- Back half of a tablet's housing on a robot's chest, touched by guests all day.
- Datum: the tablet's centre; x runs along its length, with the home button at minus x.
- Tablet: 250.6 x 174.1 mm. It lies in the front frame, its back 0.5 mm ahead of the joint between the halves.
- Two foam pads, 30 x 150 x 8 mm, at x = 90 and -90, press it forward. They work at 5.5 mm.
- Front frame: 274 x 188 mm, corners of 10 mm. M3 threads on 262 x 160 mm, which may be some tenths off.
- Brackets behind: four M4 screws on a 100 mm square, driven from the tablet's side.
- Charging plug at the minus x end, 7 mm thick and 12 mm wide; its lead, 3 mm thick, leaves backwards and must slip in sideways.
- Keys: one at the plus x end, y = -63; others on the lower edge, x = 92. Sound ports at both ends: speakers at minus x, y = 30 and -30; microphone at plus x, y = 0.
- Load: 100 N on the glass. 12 a year.

Twelve trays of this size are printed, in PETG, lying on their backs. The outline follows the frame.

The back is 9 mm thick overall with a 4 mm floor. That leaves 5 mm of pocket, which with the tablet's 0.5 mm makes the 5.5 mm the foam needs. The bracket screws' heads sit in the same depth and stay clear of the tablet. A 100 N push reaches the floor through the pads, 40 mm outside the screws. Even if one pad takes it all, 100 N x 40 mm over 150 mm of 4 mm floor is about 10 MPa.

Two long prints never match exactly, so the frame's M3 screws get 4 mm holes, with 7 mm recesses for their heads. A 9 x 15 mm opening clears the plug, and a 5 mm slot lets the lead in from the end. Notches and slots lead to the end key and sound ports from behind; the lower keys are reached through the edge.

The model, in CadQuery:

```python
"""Tablet case. x and y start at the tablet's centre; z starts at the case's rear face and points to the glass."""

import cadquery as cq

CLEAR = {3: 3.4, 4: 4.5, 5: 5.5, 6: 6.6, 8: 9, 10: 11}  # ISO 273 medium
CASE = (274, 188)
CASE_R = 10
BACK_T = 9
BACK_FLOOR = 4
TABLET = (250.6, 174.1, 7.5)
VESA, CASE_SCREWS = 100, (262, 160)  # VESA MIS-D 100
CASE_HOLE, CASE_SINK = 4, 7  # wide for the bezel's M3 screws, as two long prints differ in length
PLUG_X = -TABLET[0] / 2 - 3.5  # the Lightning socket lies at the home button's end
SLEEP_NOTCH = (131, -63, 16, 18)
VOLUME_WINDOW = (92, -88, 28, 16)
SOUND_SLOTS = [(-127, 30, 5, 32), (-127, -30, 5, 32), (127, 0, 5, 14)]  # speakers and microphone


def rounded(width, height, radius, z0, z1, x=0, y=0):
    return (
        cq.Workplane("XY", origin=(x, y, z0))
        .rect(width, height)
        .extrude(z1 - z0)
        .edges("|Z")
        .fillet(radius)
    )


def tablet_openings(body, openings, z0, z1):
    """Ways to the tablet's keys, speakers and microphone from behind the bezel's face"""
    for x, y, width, height in openings:
        body = body.cut(rounded(width, height, 2, z0, z1, x, y))
    return body


case = rounded(*CASE, CASE_R, 0, BACK_T).faces("<Z").edges().chamfer(1.5)
case = case.cut(rounded(TABLET[0] + 0.8, TABLET[1] + 0.8, 10, BACK_FLOOR, BACK_T))
case = (
    case.faces("<Z")
    .workplane(origin=(0, 0, 0))
    .rarray(VESA, VESA, 2, 2)
    .hole(CLEAR[4])
)
case = (
    case.faces("<Z")
    .workplane(origin=(0, 0, 0))
    .rarray(*CASE_SCREWS, 2, 2)
    .cboreHole(CASE_HOLE, CASE_SINK, 2)
)
case = case.cut(cq.Workplane("XY").center(PLUG_X, 0).rect(9, 15).extrude(BACK_T))
# the lead slips in from the side
case = case.cut(cq.Workplane("XY").center(-CASE[0] / 2, 0).rect(10, 5).extrude(BACK_T))
case = tablet_openings(case, [SLEEP_NOTCH, *SOUND_SLOTS], 0, BACK_T)
case = tablet_openings(case, [VOLUME_WINDOW], BACK_FLOOR, BACK_T)

result = case
```
